- The running surface of a caster wheel for trolleys and medical carts.
- Carrier: a polypropylene rim, 24 mm wide, with a radius of 29.2 mm at its edges and 29.4 mm near the middle. A ring key on the mid-plane, 1.8 mm wide, stands up to radius 31.2 mm.
- The axle is 37.5 mm above the floor.
- The fork's legs stand 14.8 mm either side of the mid-plane.
- It carries 75 kg rolling and 150 kg at rest, and is twisted on the floor each time the fork swings round.
- 200,000 a year. It must leave no marks, stand daily washing from -20 to +60 °C, and never come off the rim.

A tread that must never leave a polypropylene rim is best moulded onto it in a material that bonds to it. I use a thermoplastic rubber of polypropylene and EPDM, coloured grey. At 87 Shore A it is firm enough to roll under 75 kg, yet softer than the rim.

It fills the space round the ring key, which holds it sideways as well. It is about 8 mm thick beside the key and 6 mm over it.

The surface is crowned to a 22 mm radius across its width. The wheel then stands on a narrow middle band and scrubs less when the fork swings. Shoulders of 6 mm radius and sides that lean in by 19 degrees keep the edges off the floor and draw freely from the mould.

The mould parts at the middle of the crown, where a seam 0.4 mm wide and 0.05 mm high remains. Beside the rim a short straight land gives the steel a clean edge to shut on.

The model, in FreeCAD:

```python
"""Tread, lying on its side: the origin is the wheel's centre and z runs along the axle."""

from math import acos, cos, pi, radians, sin, sqrt, tan

import FreeCAD as App
import Part
from FreeCAD import Vector

WHEEL_R = 37.5
RIM_R, RIM_W = 29.2, 24
KEY_R, KEY_W = 31.2, 1.8  # keys the tread to the rim
TREAD_CROWN, SHOULDER_R, SIDE_LEAN, TREAD_LAND = 22, 6, 19, 0.6
SEAM_W, SEAM_H = 0.4, 0.05  # the mould's line round the crown
DRAFT_ANGLE = 0.8
DRAFT = tan(radians(DRAFT_ANGLE))

side, key = RIM_W / 2, KEY_W / 2
land = Vector(RIM_R + TREAD_LAND, 0, side)
groove = [Vector(KEY_R, 0, key), Vector(RIM_R + side * DRAFT, 0, key)]

# the shoulder's arc touches both the leaning flank and the crown
lean = radians(SIDE_LEAN)
flank_normal = Vector(sin(lean), 0, cos(lean))
crown_centre = Vector(WHEEL_R - SEAM_H - TREAD_CROWN, 0, 0)
reach = TREAD_CROWN - SHOULDER_R
angle = pi / 2 - lean - acos(((land - crown_centre).dot(flank_normal) - SHOULDER_R) / reach)
crown_normal = Vector(cos(angle), 0, sin(angle))
shoulder_centre = crown_centre + crown_normal * reach

flank_end = shoulder_centre + flank_normal * SHOULDER_R
shoulder_mid = shoulder_centre + (flank_normal + crown_normal).normalize() * SHOULDER_R
crown_end = crown_centre + crown_normal * TREAD_CROWN
crown_mid = crown_centre + Vector(cos(angle / 2), 0, sin(angle / 2)) * TREAD_CROWN
seam_foot = Vector(crown_centre.x + sqrt(TREAD_CROWN**2 - (SEAM_W / 2) ** 2), 0, SEAM_W / 2)
seam_top = Vector(WHEEL_R, 0, SEAM_W / 2)

upper = Part.makePolygon(groove + [Vector(RIM_R, 0, side), land, flank_end]).Edges
upper += [
    Part.Arc(flank_end, shoulder_mid, crown_end).toShape(),
    Part.Arc(crown_end, crown_mid, seam_foot).toShape(),
    Part.makeLine(seam_foot, seam_top),
]
lower = [edge.mirror(Vector(0, 0, 0), Vector(0, 0, 1)) for edge in upper]
middle = [
    Part.makeLine(Vector(KEY_R, 0, -key), Vector(KEY_R, 0, key)),
    Part.makeLine(Vector(WHEEL_R, 0, -SEAM_W / 2), seam_top),
]

section = Part.Face(Part.Wire(Part.sortEdges(upper + lower + middle)[0]))
tread = section.revolve(Vector(0, 0, 0), Vector(0, 0, 1), 360)

# the groove's corners, at its mouth and its floor
corners = [
    edge
    for edge in tread.Edges
    if isinstance(edge.Curve, Part.Circle) and abs(abs(edge.Curve.Center.z) - key) < 1e-5
]
result = tread.makeFillet(0.6, corners)
Part.show(result)
```
